- One of three that carry a lampshade's top ring from a flat centre ring round the lamp holder.
- Datum: the lamp's axis and the top face of the centre ring.
- Centre ring: 58 mm across. A clamping nut 36 mm across sits on top of it and must turn freely.
- Top ring: 3 mm steel wire, centre-line radius 131.9 mm, 244.6 mm up. The cloth lies against its outside and widens downward.
- Bulb: a 60 mm globe centred 81 mm up.
- Load: a 5 N sideways push at the top ring, shared by the three.
- Warm, dry air; seen against the light from above.
- 300 a year.

The arm has to climb past the bulb without casting a broad shadow, so it is a single 4 mm steel wire with one bend.

It starts 20 mm from the axis, 2 mm clear of the nut, and lies on the centre ring for 9 mm, which gives a lapped weld. An R8 bend of 69 degrees then turns it up. From there it runs straight for 252 mm to the underside of the top ring. On that line it passes the globe with 33 mm to spare.

If one arm took the whole push alone, the bend would see 5 x 243/6.28 mm³ = 193 MPa, still below the 235 MPa of mild steel. With three arms joined by the ring it sees less.

One bend also keeps the 300 arms alike, so they drop into the welding jig. They are powder coated white after welding.

The model, in CadQuery:

```python
"""Shade arm.

The origin is the centre of the wire's inner end, 20 mm from the lamp's axis
and 2 mm above the top face of the centre ring; x points outward, z up.
"""

from math import atan, cos, degrees, hypot, radians, sin, tan
import cadquery as cq

STEM_TOP = 1319
NECK_H = 16
HOLDER_Z = STEM_TOP + NECK_H
SHOULDER = 34
SHADE_Z, SHADE_H, SHADE_D, SHADE_TOP_D = 1332, 285, 464, 266
OVERRUN = 1
WIRE = 3
ARM_WIRE = 4
WIRE_R = 8
HUB_D = 58
HUB_T = 2
LAP = 9
KNEE = 40
SLOPE = degrees(atan((SHADE_D - SHADE_TOP_D) / 2 / SHADE_H))
HUB_Z = HOLDER_Z + SHOULDER
HOOP_LOW = OVERRUN * cos(radians(SLOPE)) - WIRE / 2 * sin(radians(SLOPE))  # heights of the wire rings in the shade
HOOP_TOP = SHADE_H + HOOP_LOW - 2 * OVERRUN * cos(radians(SLOPE))


def shade_r(height):
    """Radius of the cover's inside."""
    return SHADE_D / 2 - height * tan(radians(SLOPE))


def wire_r(height):
    """Radius of a wire ring that lies against the cover."""
    return shade_r(height) - WIRE / 2 / cos(radians(SLOPE))


def arm_path():
    """Level on the centre ring, then up to the underside of the top ring."""
    run, rise = wire_r(HOOP_TOP) - KNEE, SHADE_Z + HOOP_TOP - HUB_Z - HUB_T - ARM_WIRE / 2
    angle = atan(rise / run)
    tangent = WIRE_R * tan(angle / 2)
    length = hypot(run, rise) - tangent - WIRE / 2
    return (
        cq.Workplane("XZ")
        .hLine(KNEE - HUB_D / 2 + LAP - tangent)
        .tangentArcPoint((WIRE_R * sin(angle), WIRE_R * (1 - cos(angle))))
        .line(length * cos(angle), length * sin(angle))
    )


arm = cq.Workplane("YZ").circle(ARM_WIRE / 2).sweep(arm_path())

result = arm
```
